This part carries the balance's upper bearing in a small open watch movement. Positions count from the movement's centre, heights from the main plate's underside, in mm.

- Plate top at 3.0, with pegs 0.78 across and 0.3 high at (0.55, 7.8) and (3.9, 4.3). One S0.7 screw at (2.25, 6), head 1.35 × 0.3.
- Balance axis (-2.5, 4.15). The bearing's shank, 1.4 across, is pressed in from height 4.0 down to 3.5.
- Balance 7.25 across, top at 3.1; hairspring's collet, top at 3.40.
- A regulator ring, 3.0 across and 0.15 thick, turns at height 4.0 under a second ring. It has a 63° gap, centred at 125° in mid position. Its swing must end at ±20°, and fast and slow be marked.
- Pins hang beside the bearing, 1.9 from its axis, between 160° and 260°.
- The next bridge's edge runs through (1.45, 2.3), (4.45, 3.0) and (6.1, 6.5). Case bore 17.9, rim at 4.5.
- On show; 20,000 a year.

The balance must stay visible, so a single arm reaches in from the plate's edge and ends in a round head of 1.6 mm radius. That passes inside the hanging pins.

The cock is blanked from 1.2 mm brass C260. Underneath, it is relieved to 3.5 mm within 3.85 mm of the balance's axis, which clears the hairspring's collet by 0.1 mm. On top, a step at 4.0 mm seats the regulator. The head is therefore 0.5 mm thick, as long as the bearing's shank.

Two peg holes 4.8 mm apart fix the direction, so one sunk screw is enough. The bearing's hole is shaved to 1.39 mm for a 0.01 mm press fit.

A 0.54 mm peg, left standing 1.32 mm from the axis, sits in the regulator's gap. It covers 11.7° to each side, and 31.7 - 11.7 leaves the 20° of swing. It is 0.125 mm high and stays under the second ring.

Engraved strokes mark fast and slow. Nickel plating finishes it.

The model, in FreeCAD:

```python
"""Balance cock."""

import math

import FreeCAD as App
import Part
from FreeCAD import Vector


def polar(r, angle, about=(0, 0)):
    return about[0] + r * math.cos(math.radians(angle)), about[1] + r * math.sin(math.radians(angle))


SNUG = 0.01
SHAKE = 0.025
BRIDGE_TOP = 4.2
RING_Z = 4
PLATE_TOP = 3
COCK_UNDER = 3.5
BALANCE = (-2.5, 4.15)
SHOCK_SHANK_D = 1.4
SCREW_HOLE = 0.75
SINK_D = 1.55
SINK_H = 0.33
BRIDGE_R = 8.55
BEVEL = 0.25
PEG_D = 0.8
COCK_SCREW, COCK_PEGS = (2.25, 6), [(0.55, 7.8), (3.9, 4.3)]
BALANCE_ROOM = 3.85
COCK_EDGE = [(-0.2, 9), (-0.3, 6.6), (-1.9, 4.8), (-1.9, 2.67), (1, 3.95), (4.2, 3.45), (6.3, 7.3), (4, 10)]
COCK_HEAD_R = 1.6
COCK_STEP_R = 1.95
MARKS, MARK_DEPTH = [((-0.15, 5.65), (0.5, 5.9)), ((0.3, 5.45), (0.05, 6.1)), ((0.62, 4.05), (0.62, 4.75))], 0.08  # fast and slow
THIN = 0.15
INDEX_PEG_AT = 125
INDEX_PEG_R = 1.32
INDEX_PEG_D = 0.54


def disc(centre, r, low, high):
    """An upright cylinder between two heights."""
    return Part.makeCylinder(r, high - low, Vector(*centre, low))


def face(points):
    return Part.Face(Part.makePolygon(points + points[:1]))


def bevel(top):
    """The ring that the bevel takes off a bridge's outer edge."""
    profile = face([
        Vector(BRIDGE_R - 2 * BEVEL, 0, top + BEVEL),
        Vector(BRIDGE_R + BEVEL, 0, top - 2 * BEVEL),
        Vector(BRIDGE_R + BEVEL, 0, top + BEVEL),
    ])
    return profile.revolve(Vector(0, 0, 0), Vector(0, 0, 1), 360)


cock = face([Vector(x, y, PLATE_TOP) for x, y in COCK_EDGE]).extrude(Vector(0, 0, BRIDGE_TOP - PLATE_TOP))
cock = cock.common(disc((0, 0), BRIDGE_R, PLATE_TOP, BRIDGE_TOP))
upright = [e for e in cock.Edges if abs(e.tangentAt(e.FirstParameter).z) > 0.99]
cock = cock.makeFillet(THIN, upright)
cock = cock.fuse(disc(BALANCE, COCK_HEAD_R, PLATE_TOP, BRIDGE_TOP))
cock = cock.cut(bevel(BRIDGE_TOP))
cock = cock.cut(disc(BALANCE, BALANCE_ROOM, PLATE_TOP, COCK_UNDER))
cock = cock.cut(disc(BALANCE, COCK_STEP_R, RING_Z, BRIDGE_TOP))
cock = cock.fuse(disc(polar(INDEX_PEG_R, INDEX_PEG_AT, BALANCE), INDEX_PEG_D / 2, RING_Z, RING_Z + THIN - SHAKE))
cock = cock.removeSplitter()

cock = cock.cut(disc(BALANCE, (SHOCK_SHANK_D - SNUG) / 2, PLATE_TOP, BRIDGE_TOP))
for peg in COCK_PEGS:
    cock = cock.cut(disc(peg, PEG_D / 2, PLATE_TOP, BRIDGE_TOP))
cock = cock.cut(disc(COCK_SCREW, SCREW_HOLE / 2, PLATE_TOP, BRIDGE_TOP))
cock = cock.cut(disc(COCK_SCREW, SINK_D / 2, BRIDGE_TOP - SINK_H, BRIDGE_TOP))

for a, b in MARKS:
    start = Vector(*a, BRIDGE_TOP)
    along = Vector(*b, BRIDGE_TOP) - start
    up = Vector(0, 0, MARK_DEPTH)
    side = Vector(-along.y, along.x, 0) * (MARK_DEPTH / along.Length)
    cock = cock.cut(face([start + up, start + side, start - up, start - side]).extrude(along))

result = cock.removeSplitter()
Part.show(result)
```
